An upright wiring duct, 165 mm long between two crossing ducts, needs a cover that an electrician can pull off by hand and press back on, 500 a year. Measured from the back of the duct's floor, its slotted walls are 40 mm apart outside up to 50.5 mm, narrow to 36 mm at 52.5 mm, carry a bead 37.2 mm wide from 55.5 to 56.5 mm, and end at 58.5 mm; the crossing ducts, 538 and 498 mm long, have the same edges, and their covers' fronts lie at 60 mm. A contactor stands 32 mm to the left of the duct's centreline and a breaker 27.5 mm to the right.

The cover has to hold without screws and come away without tools, so it snaps over the beads on the duct's walls. It is a shallow PVC channel with the same section all along, which makes it an extrusion sawn to 164 mm. The same die can serve the crossing ducts: 1.2 m a panel, or 600 m a year. The crossing ducts' covers stand 165 mm apart. A cover of that length would have no play between them, and a cut 0.5 mm too long would jam it; 164 mm leaves 0.5 mm at each end.

It is 40 mm wide, flush with the walls below. The front is 1.5 mm thick and rests on the tips of the walls at 58.5 mm, which brings its face to 60 mm, level with the neighbouring covers. Two legs reach back to 53 mm, into the space where the walls step in. A ridge inside each leg catches 0.6 mm behind the bead. Its sloped underside spreads legs and walls as the cover is pressed on. Its upper side slopes at 45 degrees, from 54.9 mm at the ridge's crest to 55.6 mm at the leg, so that a straight pull spreads them again. A square side would lie flat against the bead's square back at 55.5 mm, and the cover would not pull off by hand. The fingers of each wall are 1.5 mm thick, 49.5 mm long up to the bead and 90 mm wide together. With PVC's stiffness of 3000 N/mm², 1 N at the bead bends them in by 49.5³ / (3 × 3000 × 90 × 1.5³ / 12) = 0.53 mm. The wall's unslotted foot adds 0.10 mm, and the duct's floor, 165 mm long and free to lift beside its screws, adds 54.75² × 19.25 / (3000 × 165 × 1.5³ / 12) = 0.41 mm. Moving the bead in by 0.63 mm thus takes 0.63 / 1.04 = 0.6 N. At a friction of 0.3 the slope makes that a pull of 0.6 × 1.3 / 0.7 = 1.1 N a side, so the cover comes off at about 2.2 N, some 13 times its own weight of 0.17 N. The legs are 1.3 mm thick above the ridge, and the front's long edges are rounded to 1 mm.

The model, in FreeCAD:

```python
"""Riser duct lid, drawn lying along x; z counts from the back of the duct's floor."""

import FreeCAD as App
import Part
from FreeCAD import Vector

DUCT_W, DUCT_H, DUCT_T = 40, 60, 1.5
DUCT_NECK = 53
RISER_LENGTH = 165
END_PLAY = 0.5  # to the crossing duct's cover at each end


def mirrored(half):
    """A line of points, carried on by its mirror image in the upright axis."""
    return list(half) + [(-u, v) for u, v in reversed(half)]


def duct_lid(length):
    w, top = DUCT_W / 2, DUCT_H - DUCT_T
    # The ridge's upper side slopes at 45 degrees, so that a straight pull frees it from the bead
    leg = [(w, DUCT_H), (w, DUCT_NECK), (w - 1.1, DUCT_NECK), (w - 2.03, top - 4), (w - 2.03, top - 3.63), (w - 1.3, top - 2.9), (w - 1.3, top)]
    points = [Vector(-length / 2, y, z) for y, z in mirrored(leg)]
    profile = Part.Face(Part.makePolygon(points + points[:1]))
    lid = profile.extrude(Vector(length, 0, 0))
    top_edges = [e for e in lid.Edges
                 if abs(e.CenterOfMass.z - DUCT_H) < 0.01 and abs(e.CenterOfMass.x) < 0.01]
    return lid.makeFillet(1, top_edges)


result = duct_lid(RISER_LENGTH - 2 * END_PLAY)
Part.show(result)
```
